One shaft links a servo motor's rotor, brake and encoder to the machine. Stations are from the flange face, positive to the rear.

- Output: 22 h6 from −57, key 6 × 6 × 40 centred at −32, M6 in the end.
- Seal lip 25, about at 2; bearing 25 × 15 at 7, held both ways.
- Rotor: two 6 mm rings and a 50 mm stack from 32 to 94, bores 27.98 and 28; the stack has an inner tooth 4.9 wide, in line with a pole and reaching to radius 11.8.
- Bearing 20 × 14 at 101; beyond it the shaft passes a 24 mm hole, and from 175 to 184 one of 16 mm.
- Brake hub: bore 17, 12 long, at 149, key 5 × 5 × 10, secured axially.
- Encoder: 8 mm blind bore, 13 deep, at 185, with a flat 3.52 from the axis from 187.5 on, and an axial M4 screw; it must be clocked to a rotor pole.

Loads: 630 N sideways at −32, 315 N endways, 18 N m at the output and 9 N m at the brake. Make 3,000 yearly.

Bending peaks at the front bearing: 630 × 46.5 = 29 N m, or 19 MPa in a 25 mm section. C45 carries that easily, so the shaft is turned from bar and its journals are ground. Grinding needs a 60° centre at each end, which neither a 90° mouth nor a plain tapped hole gives. The M6 and M4 holes therefore have 60° mouths, 8 mm wide at the front and 6 mm at the rear, where 0.5 mm is left beside the encoder's flat.

Diameters rise to a 32 mm collar between front bearing and rotor, then step down to the rear. Each part can thus slide on from its own end to a shoulder. The collar backs the front bearing, and a circlip groove holds it on the other side. The seal runs on the same ground 25.01 mm diameter. Plain C45 bar, at about 200 HB, is too soft there and the lip would wear a groove in it, so the track from 0 to 4 is induction-hardened to at least 45 HRC, about 1 mm deep, before grinding.

The rotor seat is 28.04, for a press fit. Its keyway runs out at the rear shoulder, so the stack's tooth can enter from there. At the output, 18 N m press the key with about 1,640 N, some 19 MPa over its straight length.

A circlip retains the brake hub. The encoder stub is 7.99, with a flat in line with the rotor keyway to clock it.

CAD program (build123d, mm):

```python
"""Shaft."""

from math import radians, tan
from build123d import *

CUT = Mode.SUBTRACT
UP = (Align.CENTER, Align.CENTER, Align.MIN)


def lean(depth, angle):
    """How far a drafted wall leans over its depth."""
    return depth * tan(radians(angle))


FLANGE_T = 14
PILOT_H = 5
HOUSING_L, MIDDLE_T, BRAKE_HOUSING_L, REAR_T = 101, 7, 52, 10
AT_MIDDLE = FLANGE_T + HOUSING_L
AT_BRAKE = AT_MIDDLE + MIDDLE_T
AT_REAR = AT_BRAKE + BRAKE_HOUSING_L
AT_BACK = AT_REAR + REAR_T
TAP_DRILL = {3: 2.5, 4: 3.3, 5: 4.2, 6: 5, 12: 11}
FRONT_BEARING = (25, 52, 15)
REAR_BEARING = (20, 47, 14)
AT_FRONT_BEARING, AT_REAR_BEARING, JOURNAL_OVER = 7, 101, 0.01  # k5
AT_STACK = 38
CORE_SEAT_D = 28.04
RING_T = 6
SHAFT_D, SHAFT_OUT, COLLAR_D, BRAKE_SHAFT_D, HUB_SEAT_D, TAIL_D, STUB_D = 21.99, 57, 32, 19.5, 16.99, 15, 7.99  # 22 h6 shaft end
AT_HUB = 149
HUB_L = 12
AT_ENCODER, STUB_L, STUB_FLAT, STUB_FLAT_L = AT_BACK + 1, 12, 3.5, 10
KEYWAYS = {"output": (6, 40, -32, SHAFT_D / 2 - 3.5),  # DIN 6885: width, length, station, floor
           "core": (5, 72, 70, 11.5),
           "hub": (5, 10, AT_HUB + HUB_L / 2, HUB_SEAT_D / 2 - 3)}
KEYWAY_TIGHT = 0.02
END_THREAD, STUB_THREAD = (6, 16, 20), (4, 9.5, 12)  # size, thread depth, drill depth
END_MOUTH, STUB_MOUTH = 8, 6  # 60 degree centres, for grinding
# The seal's track, stations 0 to 4, is induction-hardened to at least 45 HRC, about 1 deep, before grinding.
SHAFT_STEPS = [(SHAFT_D, -SHAFT_OUT), (FRONT_BEARING[0] + JOURNAL_OVER, -PILOT_H), (COLLAR_D, AT_FRONT_BEARING + FRONT_BEARING[2]),  # diameter, from station
               (CORE_SEAT_D, AT_STACK - RING_T), (REAR_BEARING[0] + JOURNAL_OVER, AT_REAR_BEARING), (BRAKE_SHAFT_D, AT_MIDDLE + 1),
               (HUB_SEAT_D, AT_HUB), (TAIL_D, AT_HUB + HUB_L + 3), (STUB_D, AT_ENCODER)]
SHAFT_END, SHAFT_CHAMFER = AT_ENCODER + STUB_L, 0.5
SHAFT_GROOVES = [(23.9, AT_FRONT_BEARING - 1.3, AT_FRONT_BEARING), (16.2, AT_HUB + HUB_L, AT_HUB + HUB_L + 1.1)]  # DIN 471-25 and -17


def outline(points, plane=Plane.XY):
    with BuildSketch(plane) as sketch:
        with BuildLine():
            Polyline(*points, close=True)
        make_face()
    return sketch.sketch


def turn(points, mode=Mode.ADD):
    """Revolves a closed (radius, z) section about the axis."""
    revolve(outline(points, Plane.XZ), Axis.Z, mode=mode)


def ring(r0, r1, z0, z1, mode=Mode.ADD):
    turn([(r0, z0), (r1, z0), (r1, z1), (r0, z1)], mode)


def block(x0, x1, y0, y1, z0, z1, mode=Mode.ADD):
    with Locations(((x0 + x1) / 2, (y0 + y1) / 2, (z0 + z1) / 2)):
        Box(abs(x1 - x0), abs(y1 - y0), abs(z1 - z0), mode=mode)


def rounds(points, d, z0, z1, mode=Mode.ADD, plane=Plane.XY):
    """Pins, or with CUT holes, from z0 to z1 above a plane."""
    with Locations(*[plane * Pos(x, y, (z0 + z1) / 2) for x, y in points]):
        Cylinder(d / 2, abs(z1 - z0), mode=mode)


def cones(points, d0, d1, z0, z1, mode=Mode.ADD, plane=Plane.XY):
    (z0, d0), (z1, d1) = sorted([(z0, d0), (z1, d1)])
    with Locations(*[plane * Pos(x, y, z0) for x, y in points]):
        Cone(d0 / 2, d1 / 2, z1 - z0, align=UP, mode=mode)


def blind_threads(points, size, thread, drill, z, way, plane=Plane.XY):
    """Tapped holes that enter at z and run toward way, with the drill's point."""
    core = TAP_DRILL[size]
    rounds(points, size, z, z + way * thread, CUT, plane)
    rounds(points, core, z, z + way * drill, CUT, plane)
    cones(points, core, 0, z + way * drill, z + way * (drill + lean(core / 2, 20)), CUT, plane)


def shaft_contour():
    """The shaft from its output end to the encoder stub, each step with its lead-in."""
    c, points = SHAFT_CHAMFER, [(SHAFT_D / 2 - 1, -SHAFT_OUT), (SHAFT_D / 2, 1 - SHAFT_OUT)]
    for (before, _), (d, z) in zip(SHAFT_STEPS, SHAFT_STEPS[1:]):
        c = min(SHAFT_CHAMFER, abs(d - before) / 2)
        points += [(before / 2, z), (d / 2 - c, z), (d / 2, z + c)] if d > before else [(before / 2, z - c), (before / 2 - c, z), (d / 2, z)]
    points += [(STUB_D / 2, SHAFT_END - c), (STUB_D / 2 - c, SHAFT_END)]
    return [p for p, q in zip(points, points[1:] + [None]) if p != q]


with BuildPart() as part:
    turn([(0, -SHAFT_OUT), *shaft_contour(), (0, SHAFT_END)])
    for d, z0, z1 in SHAFT_GROOVES:
        ring(d / 2, d / 2 + 1, z0, z1, CUT)
    for width, length, station, floor in KEYWAYS.values():
        with BuildSketch(Plane.YZ.offset(floor)):
            with Locations((0, station)):
                SlotOverall(length, width - KEYWAY_TIGHT, rotation=90)
        extrude(amount=5, mode=CUT)
    block(STUB_FLAT, STUB_D, -STUB_D, STUB_D, SHAFT_END - STUB_FLAT_L, SHAFT_END, CUT)  # in line with the core's keyway and so with a pole
    blind_threads([(0, 0)], *END_THREAD, -SHAFT_OUT, 1)
    blind_threads([(0, 0)], *STUB_THREAD, SHAFT_END, -1)
    cones([(0, 0)], END_MOUTH, 0, -SHAFT_OUT, lean(END_MOUTH / 2, 60) - SHAFT_OUT, CUT)
    cones([(0, 0)], STUB_MOUTH, 0, SHAFT_END, SHAFT_END - lean(STUB_MOUTH / 2, 60), CUT)

result = part.part
```
